An upright post on a welding head carries the operator's control panel and an eye screen. It is held in a square sleeve with a 41 mm bore; a like sleeve on the panel has its centre 295 mm lower, is 90 mm long and faces 26° round toward the operator, anticlockwise as seen from above. Each sleeve is pinned across with two 10 mm pins, 28 mm above and below its centre. The screen's round holder, 25 mm high, must clamp with its underside at any height from 255 to 405 mm above the upper sleeve's centre. An operator may lean on the panel with 200 N, and twelve posts are wanted a year.

The screen's holder must slide and turn, so the post is round: a steel tube of 40 × 3 mm, which slips into the 41 mm sleeves. It is 780 mm long. That takes it 5 mm below the panel's sleeve, and 5 mm above the screen's holder at its highest.

Sawn S235 tube needs only its cross holes. They are 10.1 mm wide and drilled in a jig, which also sets the lower pair 26° round from the upper pair. The pins then fix the panel's angle, and nobody has to line it up.

The weakest place is the lower hole in the upper sleeve, 267 mm above the panel's centre. There 200 N make 53 N m. If the push lies along the pin, the holes cut the modulus to about 1970 mm³, and the stress is 27 N/mm².

The part in build123d (millimetres):

```python
"""Mast. z runs up from its lower end; the upper sleeve's centre is at z = 345, the panel's at z = 50.

DECK_Z, TUBE_Z, PANEL_Z and MAST_Z are heights above the floor.
"""

from build123d import *

def grid(xs, ys):
    return [(x, y) for x in xs for y in ys]


def both(size):
    return (-size, size)


DECK_Z = 2543
DECK_T = 12
TUBE = 100
STOOL_H = 50
TUBE_Z = DECK_Z + DECK_T + STOOL_H + TUBE / 2
MAST_D = 40
MAST_Z = (2310, 3090)
MAST_PIN, MAST_PIN_Z = 10, both(28)
PANEL_Z = 2360
PANEL_TURN = 26
LOW = (Align.CENTER, Align.CENTER, Align.MIN)


def disc(d, z0, z1, at=(0, 0), mode=Mode.ADD):
    with Locations((*at, min(z0, z1))):
        Cylinder(d / 2, abs(z1 - z0), align=LOW, mode=mode)


def holes(d, points, face=Plane.XY, depth=None):
    """Through holes, or holes of that depth from the face."""
    with Locations(*[face.location * Pos(*point) for point in points]):
        Hole(d / 2, depth)


def sleeve(d, bore, length):
    with BuildPart() as tube:
        disc(d, 0, length)
        Hole(bore / 2)
    return tube.part


def right(x):
    """y, z; the normal is +x."""
    return Plane.YZ.offset(x)


with BuildPart() as mast:
    add(sleeve(MAST_D, MAST_D - 6, MAST_Z[1] - MAST_Z[0]))
    for z, turn in ((TUBE_Z, 0), (PANEL_Z, PANEL_TURN)):
        holes(MAST_PIN + 0.1, grid((0,), MAST_PIN_Z), Plane(Pos(0, 0, z - MAST_Z[0]) * Rot(0, 0, turn) * right(0).location))

result = mast.part
```
